Users of a handheld tool need to see which of six settings, off and five speeds, its thumb slider is on. Design the marked plate for this.

It sits in a pocket in the body just ahead of the slider. Measured aft from the nose's shoulder, the pocket runs from x 91.4 to 97.6. It is 28.2 mm wide at the front, 24.2 mm at the rear, and 0.7 mm deep below the body's curved surface. In the middle of its front wall, a notch 3.4 mm wide runs 0.5 mm farther forward, for the stub of the plate's gate. The body there is 53 mm wide and 48 mm deep.

The slider swings across the body about a lengthwise axis 7 mm behind the spindle's. Its top is 31 mm from that axis. The settings are 6° apart, from −15° to +15°. Off is at +15°, on the right when the slider faces the user and the nose points up. The slider clicks only there; the speed is stepless over the other five.

The plate is rubbed by the thumb and wiped with 70% ethanol, and carries no other load. 5,000 a year.

Printed marks could wear off under thumb and ethanol, so the marks are moulded in as grooves 0.3 mm deep: five bars, 2.2 by 0.8 mm, for the speeds and a figure 0 for off. They lie at 31 × sin of each angle: 1.6, 4.85 and 8.0 mm to either side of the middle. Each therefore lines up with the slider's centre at that setting. Six bars alike wouldn't show which end is off and which is top speed, so the mark at +15° is the 0. It is centred at x 95 and 8.0 mm from the middle, 3 mm long and 2.2 mm wide, in lines 0.5 mm wide.

The plate is ABS, 1.05 mm thick, and both faces follow the body's curve. It clears the pocket by 0.1 mm at its edges. The gate goes at the middle of the front edge, where the notch leaves 0.6 mm for its stub. Underneath, 0.05 mm is left for adhesive. Glue suits a plate with no load and saves hooks through the wall. The top stands 0.4 mm proud of the body, so the grooves end above the surrounding surface.

CAD program (CadQuery, mm):

```python
"""Scale plate."""

import math
import cadquery as cq

BODY = [(-4, 12.5, 12.5), (0.5, 14.5, 14.5), (9.5, 18, 17.5), (20, 21.5, 20.5), (31, 23.5, 22), (44, 24.5, 23),
        (62, 25.5, 23.5), (86, 26.5, 24), (98, 26.5, 24), (117, 24.5, 23), (125, 23, 22), (136, 21.5, 20),
        (141, 20, 18.5), (144.3, 16, 15), (146.5, 10, 9.5)]  # x, half width, half depth
GAP = 0.05
LOW, TALL = 10, 30  # heights well inside and well above the body's wall
SLIDER_H = 3
SWING = 15
MARKS = 6
DISH_R = 28
SCALE, SCALE_DEEP, SCALE_PROUD, TICK_X = [(91.5, 14), (97.5, 12)], 0.7, 0.4, 95.5
ZERO_X, ZERO_L, ZERO_W, LINE_W = 95, 3, 2.2, 0.5  # the figure 0 that marks off


def stations(inset):
    """Evenly spaced rows of the body, set in from its outside."""
    line = cq.Edge.makeSpline([cq.Vector(*row) for row in BODY])
    for k in range(33):
        x, w, h = line.positionAt(k / 32).toTuple()
        along, out, _ = line.tangentAt(k / 32).toTuple()
        slope = math.atan2(out, along)
        yield x + inset * math.sin(slope), w - inset * math.cos(slope), h - inset * math.cos(slope)


def skin(inset):
    """Half of the flowing body, set in from its outside."""
    sections = []
    for x, w, h in stations(inset):
        full = 0.25 + 0.25 * (1 - math.cos(math.pi * min(max(x, 0) / 40, 1)))  # round at the nose, fuller behind
        poles = [(w, 0), (w - 0.02 * h, 0.8 * h), (full * w, 1.2 * h)]
        poles += [(-y, z) for y, z in poles[::-1]]
        arc = cq.Edge.makeBezier([cq.Vector(x - 0.015 * z, y, z) for y, z in poles])
        sections.append(cq.Wire.assembleEdges([arc, cq.Edge.makeLine(arc.endPoint(), arc.startPoint())]))
    return cq.Solid.makeLoft(sections)


plate = (
    cq.Workplane("XY", origin=(0, 0, LOW))
    .polyline(SCALE + [(x, -y) for x, y in SCALE[::-1]])
    .close()
    .extrude(TALL - LOW)
    .intersect(cq.Workplane(obj=skin(-SCALE_PROUD)))
    .cut(cq.Workplane(obj=skin(SCALE_DEEP - GAP)))
)

angles = [SWING * (2 * k / (MARKS - 1) - 1) for k in range(MARKS)]
*speeds, off = [(DISH_R + SLIDER_H) * math.sin(math.radians(angle)) for angle in angles]  # y of each mark
zero = (
    cq.Workplane("XY", origin=(ZERO_X, off, LOW))
    .slot2D(ZERO_L, ZERO_W)
    .slot2D(ZERO_L - 2 * LINE_W, ZERO_W - 2 * LINE_W)
    .extrude(TALL - LOW)
)
marks = (
    cq.Workplane("XY", origin=(0, 0, LOW))
    .pushPoints([(TICK_X, y) for y in speeds])
    .rect(2.2, 0.8)
    .extrude(TALL - LOW)
    .union(zero)
    .cut(cq.Workplane(obj=skin(0.3 - SCALE_PROUD)))
)

result = plate.cut(marks)
```
